Each truck of a rail vehicle swivels on a vertical 25 mm pin in two 6005 ball bearings. I need the piece that keeps their inner rings apart on the pin.

Measured down from the upper bearing's lower face, the lower bearing's upper face is at 54 mm. The inner rings' faces run from the 25 mm bore out to 32 mm diameter; beyond that come the seals. The housing round the pin has a 41 mm bore between the bearings and swings 22° each way; the outer rings lie against the shoulders at this bore's ends, also 54 mm apart. A slotted nut under the lower bearing clamps the whole stack with about 5 kN, five times the weight of the loaded vehicle. Clean room, no paint or rust. Two per vehicle, 600 a year.

This is a plain tube under pressure, so what counts is its length and square ends. I turn it from 303 stainless, which cuts freely and needs only passivating.

The length is 54 mm, face to face. The housing's shoulders stand just as far apart, so with a shorter sleeve the nut would press the bearings together through their balls, and a 6005 at rest takes only about 3 kN along its axis, not 5. The program gives the bare 54; before it is made, the drawing must ask for 54 +0.06/+0.03 mm here and 54 ±0.03 mm between the shoulders. The bore is 25.2 mm, so it slides over the pin without locating on it. The outside is 31 mm: it bears on almost all of the inner ring's face yet ends short of the seals at 32 mm, and leaves 5 mm to the swinging housing.

The ring of metal is π/4 × (31² − 25.2²) = 256 mm², so 5 kN gives 20 MPa. One end has 0.3 mm chamfers inside and out.

The part in FreeCAD (millimetres):

```python
"""Hanger sleeve. Its lower end, on the lower bearing, is at z = 0, and z points up. HANGER_BEARING_Z has the bearings' lower faces, measured from the rail's top."""

import FreeCAD as App
import Part
from FreeCAD import Vector

KING_PIN_D = 25
HANGER_BEARING_Z = (-18, -84)
BALL_BEARINGS = {"6000": (10, 26, 8), "6002": (15, 32, 9), "6003": (17, 35, 10), "6004": (20, 42, 12), "6005": (25, 47, 12), "6203": (17, 40, 12), "6804": (20, 32, 7), "6900": (10, 22, 6)}


def make_turned_spacer(inside, outside, height):
    spacer = Part.makeCylinder(outside / 2, height).cut(Part.makeCylinder(inside / 2, height))
    top_edges = [e for e in spacer.Edges if abs(e.CenterOfMass.z - height) < 0.01]
    return spacer.makeChamfer(0.3, top_edges)


result = make_turned_spacer(KING_PIN_D + 0.2, 31, HANGER_BEARING_Z[0] - HANGER_BEARING_Z[1] - BALL_BEARINGS["6005"][2])
Part.show(result)
```
